Each finger of a robot hand has two side plates, 12.6 mm apart inside, that need joining near the knuckle and a surface between them to press on what the hand holds. From the knuckle axis, with x along the finger and y toward the grip, the plates have holes for M2 screws at x = 16 and 25, y = 6.7 mm, and their gripping edges lie at y = 9 between x = 11 and 34. A gearbox fills everything within 11 mm of the axis, a moving link needs the room up to y = 3.5, the knuckle drive slips at 0.8 N m, and a year's hands take 160 of these pieces.

One small block can be spacer, tie and gripping face at once. At about 20 mm from the knuckle, the slipping drive presses with 0.8 / 0.0205 = 39 N, which is nothing for solid aluminium; what counts is that the threads hold. So I mill it from 6061 and cut M2 threads right through, for screws from both sides.

The width is the plates' spacing, 12.6 mm. The face is flush with their edges at y = 9, so an object rests on all three together. The back lies at y = 4.4, about 1 mm clear of the link, and leaves 1.3 mm of metal either side of the threads.

Along the finger it runs from 13 to 28 mm: 3 mm past each screw's centre, and clear of the gearbox however far the finger curls. The four edges that run across the finger are rounded by 1 mm.

The model, in build123d:

```python
"""Finger pad."""

from build123d import *

Z = Vector(0, 0, 1)
HANGING = (Align.CENTER, Align.CENTER, Align.MAX)


def on_z(z, points):
    return [(a, b, z) for a, b in points]


def at(point, way=Z, across=None):
    """A place whose z points along way."""
    return Location(Plane(point, x_dir=across, z_dir=way))


def drill(points, way, d, depth, mouth=None):
    """Holes in the face that looks along way; mouth is the diameter of a 90 degree countersink or lead-in."""
    with Locations(*(at(p, way) for p in points)):
        Cylinder(d / 2, depth, align=HANGING, mode=Mode.SUBTRACT)
        if mouth:
            Cone(d / 2, mouth / 2, (mouth - d) / 2, align=HANGING, mode=Mode.SUBTRACT)


PLATE_INNER = 6.3
PAD_SCREWS, PAD_FROM, PAD_TO, GRIP_FACE = [(16, 6.7), (25, 6.7)], 13, 28, 9

with BuildPart() as pad:
    with BuildSketch():
        with Locations(((PAD_FROM + PAD_TO) / 2, PAD_SCREWS[0][1])):
            RectangleRounded(PAD_TO - PAD_FROM, 2 * (GRIP_FACE - PAD_SCREWS[0][1]), 1)
    extrude(amount=PLATE_INNER, both=True)
    drill(on_z(PLATE_INNER, PAD_SCREWS), Z, 2, 2 * PLATE_INNER)

result = pad.part
```
